- Spacer on the 10 mm journal of a ball screw. One sits on each side of a pair of angular contact bearings, and a lock nut clamps the stack.
- Datum: the screw's shoulder, where 12 mm steps down to 10 mm.
- The bearings' inner rings start 5 mm from the shoulder and end at 21 mm. Their face is free up to 15 mm diameter.
- The first collar turns inside a fixed cap with a 16 mm bore.
- The journal's full M10 x 1 thread starts 24 mm from the shoulder; the nut beyond the second collar must run on it.
- Load: 1,070 N peak thrust, plus the nut's clamping force, at up to 3,000 rpm.
- The same piece should serve both places. Two per screw, two screws per machine: 480 a year.

The screw's shoulder is only 1 mm wide, too little to seat a bearing's inner ring well. The collar widens it to 14 mm, which stays under the ring's free 15 mm and clears the cap's bore by 1 mm all round.

The first place fixes the length at 5 mm. The same length works behind the bearings: it starts the lock nut at 26 mm, past the beginning of the thread at 24 mm. So one piece does both jobs.

It is turned from C45 bar and blackened. The smallest contact is on the screw's shoulder, between 12 mm and the bore's chamfer at 10.4 mm: 1,070 N / 28 mm² = 38 MPa, plus the clamping force, which suits this steel.

The bore is 10.02 mm, a close slide on the journal. What matters most is that both faces are parallel, since a wedge would bend the screw when the nut is tightened. They are faced in the collet for that reason. All edges have 0.2 mm chamfers.

The part in FreeCAD (millimetres):

```python
"""Screw collar."""

import FreeCAD as App
import Part
from FreeCAD import Vector

JOURNAL = 10
COLLAR_D = 14
COLLAR_L = 5


def turned(*profile):
    """A profile of (diameter, z), revolved about z."""
    points = [Vector(d / 2, 0, z) for d, z in profile]
    section = Part.Face(Part.makePolygon(points + points[:1]))
    return section.revolve(Vector(0, 0, 0), Vector(0, 0, 1), 360)


def sleeve_side(d, z0, z1, edge):
    """A plain outside with both edges chamfered; or, with a negative edge, a bore."""
    return [(d - 2 * edge, z0), (d, z0 + abs(edge)), (d, z1 - abs(edge)), (d - 2 * edge, z1)]


def hollow(outside, inside):
    return turned(*outside, *inside[::-1])


COLLAR_OUTSIDE = sleeve_side(COLLAR_D, 0, COLLAR_L, 0.2)
COLLAR_INSIDE = sleeve_side(JOURNAL + 0.02, 0, COLLAR_L, -0.2)

collar = hollow(COLLAR_OUTSIDE, COLLAR_INSIDE)

result = collar
Part.show(result)
```
